Design the back half of a robotic cat's hard skull, which lies under padding and fur. Zero is the middle of the nod axis, in mm.

The front half ends in a plane 14 ahead. Its outline is 98 wide and 77 high with 33 corner radii, centred 13.5 above the axis. It has a tongue 1.5 long, set 1.3 in from the outside, and four 1.6 pilot holes at 51.6 to either side, 4 and 23 up.

The head nods 25 degrees up and 30 down over a neck 36 wide. On the left, from 14.3 to 18.1, a fixed trunnion of 22.4 diameter sits in a fork that is open to the rear. This part must keep it there against 37 N. A hand also leans on the crown with 100 N.

A thin sensor lead enters at the crown, 10 to the left. Stay within 58 to each side and 35 behind. 30,000 a year.

Two loads shape this piece: the hand on the crown and the trunnion trying to leave its fork.

For the first it is a domed shell in ABS, 2.6 mm thick, with a 22 mm radius round the back so that nothing sharp is felt through the padding. It is 44 mm deep with 6 degrees of draft, and comes off a moulding core easily.

For the second, a rib runs forward from the rear wall and ends 0.15 mm behind the trunnion. Its end is 2 mm thick and 12 high, so 37 N puts only 1.5 MPa into the rib, though nearer 30 MPa along the line where it touches the round trunnion. It grows taller toward the wall, which spreads the push.

The underside is open over about 43 mm, up to 6 mm below the axis and right through the rear wall, so the neck stays clear as the head lifts. The rim is rebated to leave a skin over the front half's tongue, 1.2 mm thick at its edge and 1.0 mm at its root, since the outside leans in with the draft. Four outside lugs take the screws, and a 3 mm notch in the rim lets the lead in.

The part in build123d (millimetres):

```python
"""Rear skull, drawn from the middle of the nod axis: x to the cat's left, y to the crown, z to the nose.

In the names of the sizes, X is ahead, Y to the left and Z up.
"""

import math
from build123d import *

DRAFT = 0.6
LIP = 1.5
LAND = 1
LUG_OUT = 3
LUG_D = 6
LUG_T = 2
SMALL = (2, 1.6, 4.2)
LEAD_HOLE = 3
HEAD_LEAD_Y = 10
TOWER_H = 4
PLAY, RUN = 0.2, 0.4  # round what stands still, and what moves
PITCH_SERVO_Y = 15.5
CAP_Y = PITCH_SERVO_Y - TOWER_H + RUN
CAP_T = 2.4
TRUNNION_D = 22.4
TRUNNION_END = 18.1
TRUNNION_PLAY = 0.3
SKULL_X, SKULL_SPLIT, SKULL, SKULL_Z, SKULL_CORNER, SKULL_DRAFT, SKULL_R = (-30, 50.5), 14, (98, 77), 13.5, 33, 6, (22, 13)
SKULL_WALL, SKULL_LAND = 2.6, 1.2
SKULL_LUGS = [(s * (SKULL[0] / 2 + 2.6), z) for s in (1, -1) for z in (4, 23)]
THROAT_X, THROAT_W, THROAT_Z = (-34, 40), 41, -6
FORK_Y = CAP_Y + CAP_T + 0.2
KEEPER_T, KEEPER_H = (2.4, 2), (32, 12)  # at root and tip
ADD, CUT, KEEP = Mode.ADD, Mode.SUBTRACT, Mode.INTERSECT


def slope(angle):
    return math.tan(math.radians(angle))


def turned(places, *profile, mode=ADD):
    """A round feature at each place, from its (diameter, z) points."""
    with BuildSketch(Plane.XZ) as section:
        Polygon((0, profile[0][1]), *[(d / 2, z) for d, z in profile], (0, profile[-1][1]), align=None)
    with BuildPart() as one:
        revolve(section.sketch, Axis.Z)
    add([(place if isinstance(place, Location) else Pos(*place)) * one.part for place in places], mode=mode)


def holes(places, d, low, high):
    turned(places, (d, low), (d, high), mode=CUT)


def block(at, size, root, tip, radius=0, draft=DRAFT, mode=ADD):
    """A pad that narrows from its root to its tip; size is that of the root."""
    with BuildSketch(Plane.XY.offset(root)) as plan:
        with Locations(at):
            RectangleRounded(*size, radius) if radius else Rectangle(*size)
    way = Plane((0, 0, root), z_dir=(0, 0, tip - root))
    face = plan.sketch.face()
    extrude(face if face.normal_at().dot(way.z_dir) > 0 else -face, abs(tip - root), taper=draft, mode=mode)


def pillow(plan, height, draft, radius):
    """A drafted body on a plan, with its far edge rounded."""
    with BuildPart() as form:
        extrude(plan if height > 0 else -plan, abs(height), taper=draft)
        fillet(form.faces().sort_by(Axis.Z)[-1 if height > 0 else 0].edges(), radius)
    return form.part


def rebate(plan, z, way, land=LAND):
    extrude(plan(land, z), LIP + PLAY, dir=(0, 0, way), mode=CUT)


def lug(at, toward, root, tip, width=LUG_D):
    """An ear outside a shell's wall, which reaches toward the shell."""
    with BuildSketch(Plane.XY.offset(root)) as plan:
        with Locations(Pos(*at) * Rot(0, 0, toward) * Pos(LUG_OUT / 2 + 0.5, 0)):
            SlotCenterToCenter(LUG_OUT + 1, width)
    extrude(plan.sketch.face() if tip > root else -plan.sketch.face(), abs(tip - root), taper=1)


def skull_plan(less, z):
    with BuildSketch(Plane.XY.offset(z)) as plan:
        with Locations((0, SKULL_Z)):
            RectangleRounded(SKULL[0] - 2 * less, SKULL[1] - 2 * less, SKULL_CORNER - less)
    return plan.sketch.face()


def skull_form(front, less=0):
    return pillow(skull_plan(less, SKULL_SPLIT), SKULL_X[front] - SKULL_SPLIT + (-less if front else less), SKULL_DRAFT, SKULL_R[front] - less)


def throat(front):
    """The opening under the skull in which the neck swings."""
    with BuildPart() as opening:
        block((0, THROAT_Z - 20), (THROAT_W + 2, 40), SKULL_SPLIT + (-LIP - 1 if front else 1), THROAT_X[front], 3, 1)
    return opening.part


def crown_notch():
    """The way in for the sensor's lead, open at the rim."""
    with BuildPart() as notch:
        block((HEAD_LEAD_Y, SKULL_Z + SKULL[1] / 2 - 1), (LEAD_HOLE, 8), SKULL_SPLIT + 1, SKULL_SPLIT - LIP - 2, draft=3)
    return notch.part


def fork_keeper():
    """A rib that closes the fork behind the trunnion. It widens toward the skull's wall."""
    with BuildPart() as rib:
        for x, thick, high in ((SKULL_X[0], KEEPER_T[0], KEEPER_H[0]), (-(TRUNNION_D + TRUNNION_PLAY) / 2, KEEPER_T[1], KEEPER_H[1])):
            with BuildSketch(Plane.XY.offset(x)):
                with Locations(((FORK_Y + TRUNNION_END) / 2, THROAT_Z + 1 + (x - SKULL_X[0]) * slope(DRAFT))):
                    Rectangle(thick, high, align=(Align.CENTER, Align.MIN))
        loft(ruled=True)
        add(skull_form(False, SKULL_WALL / 2), mode=KEEP)
    return rib.part


with BuildPart() as shell:
    add(skull_form(False))
    for y, z in SKULL_LUGS:
        lug((y, z), 180 if y > 0 else 0, SKULL_SPLIT, SKULL_SPLIT - LUG_T, 5)
    add(skull_form(False, SKULL_WALL), mode=CUT)
    rebate(skull_plan, SKULL_SPLIT, -1, SKULL_LAND)
    add(throat(False), mode=CUT)
    holes(SKULL_LUGS, SMALL[0] + PLAY, SKULL_SPLIT - LUG_T, SKULL_SPLIT)
    add(crown_notch(), mode=CUT)
    add(fork_keeper())

result = shell.part
```
